Close the back of a welding positioner's frame, tie its side plates together and carry the electrical cabinet. The plates stand 990 mm apart. Seen from behind, measure u to the right and v up from the cabinet's middle. The rails' tops are at v = -373, the deck's underside at v = 337.

- Cabinet, flat on the wall: M8 screws at u = ±266, v = -200 and 235; M6 earth screw at (-272, -140).
- Its M16 cable glands, 23 mm over corners, point forward at v = -272, u = -25, -55, -148 and -188.
- Deck bearers, 40 x 25 mm tubes directly under the deck, cross at u = 140 and -190.
- M16 x 1.5 gland at (405, -308); M6 screws for cable supports at (392, -83), (-345, -228) and (-45, -328).

A 100 kg person at the deck's rear edge loads one bearer with about 981 N x 354/141 = 2.5 kN. Build rate: 150 a year.

One flat plate can tie the frame, hang the cabinet and prop the deck. I cut it by laser from 8 mm S235, 990 x 710 mm, and weld it between the side plates.

The 8 mm gives the cabinet's M8 screws a thread one diameter deep, so they need no nuts behind. It holds the M16 gland's thread too.

Two notches in the top edge are 44 mm wide and 25 mm deep. The bearers drop in with 2 mm on each side and rest on the bottom, level with the deck's underside. The person's 2.5 kN, on 30 x 8 mm between the tube's rounded corners, presses with only 10 MPa.

The cabinet lies flat against the wall, so its glands must pass through. Each pair shares a slot 36 mm wide, which leaves about 6 mm round the glands' corners. All openings are cut with the outline; only the threads need a second step.

The model, in CadQuery:

```python
"""Rear wall. Carries the deck's bearers in two notches, and the cabinet, whose origin it shares"""

import cadquery as cq

DECK_Z = 805
SIDE_Y, SIDE_T = 505, 20  # middle of the side plates, and their thickness
SIDE_IN = SIDE_Y - SIDE_T / 2
TUBE_H = 80
FOOT_T = 15
RAIL_TOP = FOOT_T + TUBE_H
WALL_T = 8  # rear wall
WALL_BUSH = (-405, 160)  # y and z where the tilt motor's cable enters the frame
BEARER_W = 40
BEARER_H = 25
BEARER_R = 5
BEARER_PLAY = 2
BEARER_YS = (-140, 190)
WALL_CLIPS = {"tilt": (-392, 385), "conduit 1": (345, 240)}  # y and z of each clip's screw
RAMP_FOOT = 35
RAMP_KNEE, RAMP_Y = (-846, 165), 45
CABINET_Z = 468
CABINET_SCREWS = [(x, y) for x in (-266, 266) for y in (-200, 235)]  # M8, they hold the cabinet on this wall
TERMINAL_XS = {"end": -188, "level": -148}
FRAME_EARTH = (-272, -140)
GLAND_THREAD = 16
GLAND_ROOM = 36
BACK_GLANDS = {name: (x, -272) for name, x in (("rotation", -25), ("brake", -55), ("level", TERMINAL_XS["level"]), ("end", TERMINAL_XS["end"]))}


def from_inside(y, z):
    """A place on the wall's inside, given in the frame's y and z, as the cabinet's x and y."""
    return (-y, z - CABINET_Z)


RAMP_WALL_SCREW = (RAMP_Y, RAMP_KNEE[1] - RAMP_FOOT + 10)

wall = (
    cq.Workplane("XY")
    .moveTo(0, (RAIL_TOP + DECK_Z) / 2 - CABINET_Z)
    .rect(2 * SIDE_IN, DECK_Z - RAIL_TOP)
    .extrude(-WALL_T)
    .pushPoints(CABINET_SCREWS)
    .circle(8 / 2)
    .cutBlind(-WALL_T)
    .pushPoints([FRAME_EARTH])
    .circle(6 / 2)
    .cutBlind(-WALL_T)
)

for one, other in (("level", "end"), ("rotation", "brake")):
    (x1, y), (x2, _) = BACK_GLANDS[one], BACK_GLANDS[other]
    wall = (
        wall.pushPoints([((x1 + x2) / 2, y)])
        .slot2D(abs(x2 - x1) + GLAND_ROOM, GLAND_ROOM)
        .cutBlind(-WALL_T)
    )

notches = (
    cq.Workplane("XY")
    .pushPoints([(-y, DECK_Z - CABINET_Z) for y in BEARER_YS])
    .rect(BEARER_W + 2 * BEARER_PLAY, 2 * BEARER_H)
    .extrude(-WALL_T)
    .edges("|Z")
    .fillet(BEARER_R)
)

result = (
    wall.cut(notches)
    .pushPoints([from_inside(*WALL_BUSH)])
    .circle(GLAND_THREAD / 2)
    .cutBlind(-WALL_T)
    .pushPoints([from_inside(*place) for place in (*WALL_CLIPS.values(), RAMP_WALL_SCREW)])
    .circle(6 / 2)
    .cutBlind(-WALL_T)
)
```
